Design the ring in which our vacuum pump's rotor and vanes run. It must displace at least 23.1 cm³ a turn. Positions x/y in mm from the rotor's axis, x right seen from the front, y up.

- Rotor: steel, ⌀39×19.96, anticlockwise from the front, 1,440 rpm. Gap to this part at the top 0.04, end play 0.04. Two sprung vanes, 23 long, 5.92 thick.
- Plates at both ends, ⌀88, O-rings reaching radius 39.3. Through both: ⌀4 pins at ±32/4, M6 screws at ±31.5/−6.
- Rear plate: inlet ⌀10 at −22.5/13; oil slot, 3 wide, at 12.5/39; M4 threads at 25.4/17.8 and −17.8/25.4.
- Outlet valve at x 8: rubber cap, ⌀10.4 disc, ⌀13.6 over its ribs, ⌀5.8 pilot, 4 thick; 0.5 N spring, 12 long, seated at y 43.
- Hood on top, at y 41, M4 screw at x −8.

Vapour, oil, 90 °C. 2,000 a year.

Displacement and two gaps of 0.04 mm decide this part. A 51 mm bore, centred 5.96 mm below the rotor's axis, shuts off two cells of about 13.5 cm³ a turn, 27 cm³ in all.

I choose grey iron. Aluminium would grow about 0.013 mm more than the rotor over 20 mm and 60 °C, a third of the end play. The ring is turned from continuous-cast bar and stress-relieved. Its faces are ground to a length of 20 mm, and the bore is honed for the vanes.

Boring the offset true to the pins would need about 0.01 mm across several pieces. Instead the pins pass freely through 4.5 mm holes. The ring is set down on a 0.04 mm feeler, and two M4 screws lock it.

The inlet pocket stops 7 mm short of the front face, which leaves the vanes a land to run over. The 7 mm outlet port opens at 0.5 / 38.5 mm² = 0.13 bar. A groove takes overflowing oil from the valve's well to the rear plate.

The part in FreeCAD (millimetres):

```python
"""Stator."""

from math import cos, radians, sin

import FreeCAD as App
import Part
from FreeCAD import Vector

ROTOR_D = 39
ROTOR_L = 20
BORE = 51
SEALING_GAP = 0.04
OFFSET = (BORE - ROTOR_D) / 2 - SEALING_GAP  # two cells of 13.5 cm3 a turn: 2.3 m3/h at 1440 rpm
UNIT_D = 88
UNIT_SCREWS = [(-31.5, -6), (31.5, -6)]
DOWELS = [(-32, 4), (32, 4)]
INLET_POCKET, INLET_POCKET_L, STATOR_SINK = 12, 13, 6
VALVE_X = 8
VALVE_PORT = 7
WELL_D = 14
VALVE_SEAT = 27
STATOR_FLAT = 41
GUTTER_X = 12.5
GUTTER_Y = 39
GUTTER_W = 3
PITCH = {4: 0.7, 5: 0.8, 6: 1, 8: 1.25}
CORE = {4: 3.3, 5: 4.2, 6: 5, 8: 6.8}
UP = Vector(0, 0, 1)
DOWN = Vector(0, 0, -1)


def polar(r, angle):
    return r * cos(radians(angle)), r * sin(radians(angle))


INLET_PORT = polar(26, 150)
STATOR_SCREWS = [polar(31, a) for a in (35, 125)]


def at_z(spots, z):
    return [Vector(u, v, z) for u, v in spots]


def holes(body, spots, way, d, depth):
    for spot in spots:
        body = body.cut(Part.makeCylinder(d / 2, depth, spot, way))
    return body


def tapped(body, spots, way, d, depth):
    body = holes(body, spots, way, d, depth)
    return holes(body, spots, way, CORE[d], depth + 3 * PITCH[d])


def gutter(body, length):
    return body.cut(Part.makeBox(GUTTER_W, 10, length, Vector(GUTTER_X - GUTTER_W / 2, GUTTER_Y, 0)))


valve, sink = [Vector(VALVE_X, STATOR_FLAT, ROTOR_L / 2)], Vector(0, -1, 0)

stator = Part.makeCylinder(UNIT_D / 2, ROTOR_L)
stator = stator.cut(Part.makeBox(UNIT_D, UNIT_D, ROTOR_L + 2, Vector(-UNIT_D / 2, STATOR_FLAT, -1)))
stator = holes(stator, [Vector(0, -OFFSET, 0)], UP, BORE, ROTOR_L)
stator = holes(stator, at_z(UNIT_SCREWS, 0), UP, 6.6, ROTOR_L)
# The dowels pass freely: the stator is set down on a feeler at the sealing line, and its own two screws keep it there.
stator = holes(stator, at_z(DOWELS + STATOR_SCREWS, 0), UP, 4.5, ROTOR_L)
stator = holes(stator, at_z(STATOR_SCREWS, ROTOR_L), DOWN, 7.5, STATOR_SINK)
stator = gutter(stator, ROTOR_L / 2)
stator = holes(stator, at_z([INLET_PORT], 0), UP, INLET_POCKET, INLET_POCKET_L)
stator = holes(stator, valve, sink, WELL_D, STATOR_FLAT - VALVE_SEAT)
stator = holes(stator, valve, sink, VALVE_PORT, STATOR_FLAT)
stator = tapped(stator, [Vector(-VALVE_X, STATOR_FLAT, ROTOR_L / 2)], sink, 4, 11)

result = stator
Part.show(result)
```
